A scrubber's computer, converter, safety controller, power board and fan stand on a flat steel shelf next to the water tanks, and this cover must keep spilt water off them, while air comes and goes through the shelf. The units and the cable openings beside them lie within 220 × 468 mm and reach 52 mm high; a fixed wall stands 144 mm behind the middle of that area, and a foam gasket, 3 mm free and 2 mm squeezed, lies on the shelf. Three round panel sockets of 32 mm, which reach 10 mm inside their panel and need some 15 mm more for their leads, must be plugged from above, and 300 covers are needed a year.

Water comes from above, so the cover should have no seam there. I form it in one piece from ABS, with a 2 mm top and sides and flange of about 1.7 mm. Sides leaning 4 degrees and rounded edges let it leave the tool.

Inside it is 230 × 470 mm at the foot and 80 mm high. On the squeezed gasket the ceiling is 82 mm above the shelf. Units take 52 mm and sockets 10 mm, which leaves 20 mm for the leads.

A 20 mm flange runs all round and presses the gasket. Its rear edge is 135 mm from the middle, 9 mm clear of the wall. Six M5 screws hold it: two along each long side and one in the middle of each end.

The three socket holes are 32.5 mm, in one row along the top, 190 mm apart so that a hand can turn each plug.

The part in OpenSCAD (millimetres):

```openscad
// Electronics cover.

$fn = 96;

CLEAR = 5.5;  // ISO 273 clearance hole, M5
BOX_SIZE = [230, 470, 80];
BOX_T = 2;
BOX_RIM = 20;
BOX_SCREWS = [[-125, -150], [-125, 150], [125, -150], [125, 150], [0, -245], [0, 245]];
BOX_WAYS = [[30, -190], [30, 190], [30, 0]];
BOX_FLANGE = 1.7;  // flange and sides are drawn thinner than the top
SOCKET_HOLE = 32.5;
BOX_CORNER = 24;
BOX_TAPER = 4;

eps = 0.01;
top = BOX_SIZE[2] + BOX_T;
steps = $fn / 4;  // facets in a quarter turn

// Corner radius and height, [r, z], from the foot of the wall to the flat top.
function wall_profile(grow) =
    let (
        flange = grow * BOX_FLANGE / BOX_T,
        foot = 4 - 0.7 * grow,
        edge = 10 + grow,
        foot_z = flange + foot,
        edge_z = BOX_SIZE[2] + grow - edge,
        foot_r = BOX_CORNER + flange - foot * tan(BOX_TAPER) + foot / cos(BOX_TAPER),
        edge_r = BOX_CORNER + flange - (edge_z - flange) * tan(BOX_TAPER) - edge / cos(BOX_TAPER),
        sweep = 90 - BOX_TAPER
    )
    concat(
        [[foot_r, flange - 1], [foot_r, flange]],
        [for (i = [1 : steps]) let (a = 270 - sweep * i / steps)
            [foot_r + foot * cos(a), foot_z + foot * sin(a)]],
        [for (i = [0 : steps]) let (a = BOX_TAPER + sweep * i / steps)
            [edge_r + edge * cos(a), edge_z + edge * sin(a)]]
    );

// The hollow of the electronics cover, with its flared foot.
module box_body(grow) {
    profile = wall_profile(grow);
    cx = BOX_SIZE[0] / 2 - BOX_CORNER;
    cy = BOX_SIZE[1] / 2 - BOX_CORNER;
    corners = [[cx, cy], [-cx, cy], [-cx, -cy], [cx, -cy]];
    n = 4 * (steps + 1);
    last = len(profile) - 1;

    polyhedron(
        points = [
            for (p = profile, q = [0 : 3], k = [0 : steps])
                let (a = 90 * q + 90 * k / steps)
                [corners[q][0] + p[0] * cos(a), corners[q][1] + p[0] * sin(a), p[1]]
        ],
        faces = concat(
            [[for (j = [0 : n - 1]) j]],
            [for (i = [0 : last - 1], j = [0 : n - 1])
                let (k = (j + 1) % n, low = i * n, high = low + n)
                each [
                    [low + j, high + j, high + k],
                    [low + j, high + k, low + k]
                ]],
            [[for (j = [n - 1 : -1 : 0]) last * n + j]]
        ),
        convexity = 4
    );
}

module box_rim() {
    square([BOX_SIZE[0] + 2 * BOX_RIM, BOX_SIZE[1] + 2 * BOX_RIM], center = true);
}

// Holes from z0 up to z1 at each place.
module bores(d, z0, z1, places) {
    for (p = places)
        translate([p[0], p[1], z0])
            cylinder(d = d, h = z1 - z0);
}

difference() {
    union() {
        linear_extrude(BOX_FLANGE) box_rim();
        box_body(BOX_T);
    }
    box_body(0);
    bores(CLEAR, -eps, BOX_FLANGE + eps, BOX_SCREWS);
    bores(SOCKET_HOLE, top - BOX_T - 1, top + eps, BOX_WAYS);
}
```
